- The fixed part of a drone's outrunner motor. It holds the stator and both shaft bearings; each aircraft has four motors, 800 a year.
- Datum on the rotor's axis, z up. The mount's seat is at z = 35, with a 46.1 mm recess 2 mm deep and M6 screws from below at (±25, ±35), reaching 11.5 mm in.
- Bearings: a 6203 (17 x 40 x 12) with its lower face at z = 33 and a 6003 (17 x 35 x 10) at z = 72.
- Stator: 138 mm outside, 44.06 mm bore, from z = 55.5 to 80.5. Its coils reach 4 mm further each way.
- The turning bell is 148 mm across. Its ring starts at z = 55, and over the middle it clears z = 84.8, except for a 22.4 mm boss that reaches down to the upper bearing's inner ring at z = 82.
- Three 5 mm phase leads pass down at x = -8, 0 and 8, y = 62, and cooling air must get in.
- Lift 540 N upward, through the lower bearing; torque 35 N m.

The air gap depends on the bearings and stator being concentric, so this is a turned part. Both bearing seats and the pilot are cut in one chucking, with the seats bored from below. The stator's post is turned from above in a second chucking, on an arbor in the finished seats, so that it runs true to them. 6061-T6 is light and carries heat away from the stator.

The lower bearing pushes up against a shoulder, which takes the 540 N of lift. Both seats are 0.02 mm tight. The stator is bonded on a 44 mm post. Over 25 mm of height the 35 N m shear the bond with only 0.5 MPa.

Round the post the body is 13 mm thick, for the M6 threads. Further out it thins to a 4 mm floor with a low rim, 1.5 mm under the turning ring. Six milled windows between radii of 55 and 69 mm let air in and the leads out.

The part in build123d (millimetres):

```python
"""Motor base."""

from functools import cache
from math import radians, sin, tan
from build123d import *

mount_top = 35
motor_screws = [(x, y) for x in (-25, 25) for y in (-35, 35)]
motor_d, base_pilot, base_bottom, base_floor, base_rim, base_top = 148, 46, 44, 48, 53.5, 84
stator_seat = 44
stator_z = 55.5
lower_bearing_z = 33
upper_bearing_z = 72
seat_grip = 0.01
cut = Mode.SUBTRACT


def rounded_path(points, closed):
    """Lines through (point, radius) pairs, each corner rounded by its radius."""
    count, spans = len(points), []
    for i, (p, r) in enumerate(points):
        if not r or not closed and i in (0, count - 1):
            spans.append((p,))
            continue
        a, b = (points[i - 1][0] - p).normalized(), (points[(i + 1) % count][0] - p).normalized()
        half = radians(a.get_angle(b)) / 2
        spans.append((p + a * (r / tan(half)), p + (a + b).normalized() * (r / sin(half) - r), p + b * (r / tan(half))))
    edges = []
    for i, span in enumerate(spans):
        if len(span) == 3:
            edges.append(Edge.make_three_point_arc(*span))
        following = spans[(i + 1) % count][0]
        if (closed or i < count - 1) and (following - span[-1]).length > 1e-6:
            edges.append(Edge.make_line(span[-1], following))
    return Wire(edges)


def outline(*points):
    """A face in the XY plane through (x, y) or (x, y, corner radius)."""
    area = sum(a[0] * b[1] - b[0] * a[1] for a, b in zip(points, points[1:] + points[:1]))
    return Face(rounded_path([(Vector(p[0], p[1]), p[2] if len(p) > 2 else 0) for p in (points if area > 0 else points[::-1])], True))


def slab(face, plane, start, end):
    """A face laid on a plane and drawn out along its normal."""
    return Solid.extrude(plane.offset(start) * face, plane.z_dir * (end - start))


def turned(*points):
    """A solid of revolution about Z from (radius, z) points."""
    return Solid.revolve(Plane.XZ * outline(*points), 360, Axis.Z)


def rod(start, end, d):
    start, end = Vector(start), Vector(end)
    return Solid.make_cylinder(d / 2, (end - start).length, Plane(start, z_dir=end - start))


def spun(point, angle):
    v = Vector(*point[:2]).rotate(Axis.Z, angle)
    return (v.X, v.Y, *point[2:])


base_outside = [(base_pilot / 2 - 0.5, lower_bearing_z), (base_pilot / 2, lower_bearing_z + 0.5), (base_pilot / 2, mount_top), (49, mount_top), (51, base_bottom - 2), (54, base_bottom),
                (motor_d / 2 - 2, base_bottom), (motor_d / 2, base_bottom + 2), (motor_d / 2, base_rim), (24, base_rim), (24, stator_z),
                (stator_seat / 2, stator_z), (stator_seat / 2, base_top - 0.5), (stator_seat / 2 - 0.5, base_top)]
base_inside = [(20.4, lower_bearing_z), (20 - seat_grip, lower_bearing_z + 0.4), (20 - seat_grip, lower_bearing_z + 12), (18, lower_bearing_z + 12), (18, upper_bearing_z - 1),
               (17.5 - seat_grip, upper_bearing_z), (17.5 - seat_grip, upper_bearing_z + 10), (15, upper_bearing_z + 10), (15, base_top)]


def sector(r0, r1, sweep, corner):
    with BuildSketch() as window:
        Circle(r1)
        Circle(r0, mode=cut)
        add(outline((0, 0), spun((2 * r1, 0), -sweep / 2), spun((2 * r1, 0), sweep / 2)), mode=Mode.INTERSECT)
        fillet(window.vertices(), corner)
    return window.sketch.face()


@cache
def make_motor_base():
    with BuildPart() as base:
        add(turned(*base_outside, *reversed(base_inside)))
        add(turned((25, base_floor), (motor_d / 2 - 3, base_floor), (motor_d / 2 - 3, base_rim), (25, base_rim)), mode=cut)
        add([slab(sector(55, 69, 48, 5.5).rotate(Axis.Z, 30 + 60 * k), Plane.XY, mount_top, base_rim) for k in range(6)], mode=cut)  # air and leads
        add([rod((*p, mount_top), (*p, base_rim), 6) for p in motor_screws], mode=cut)
    return base.part


result = make_motor_base()
```
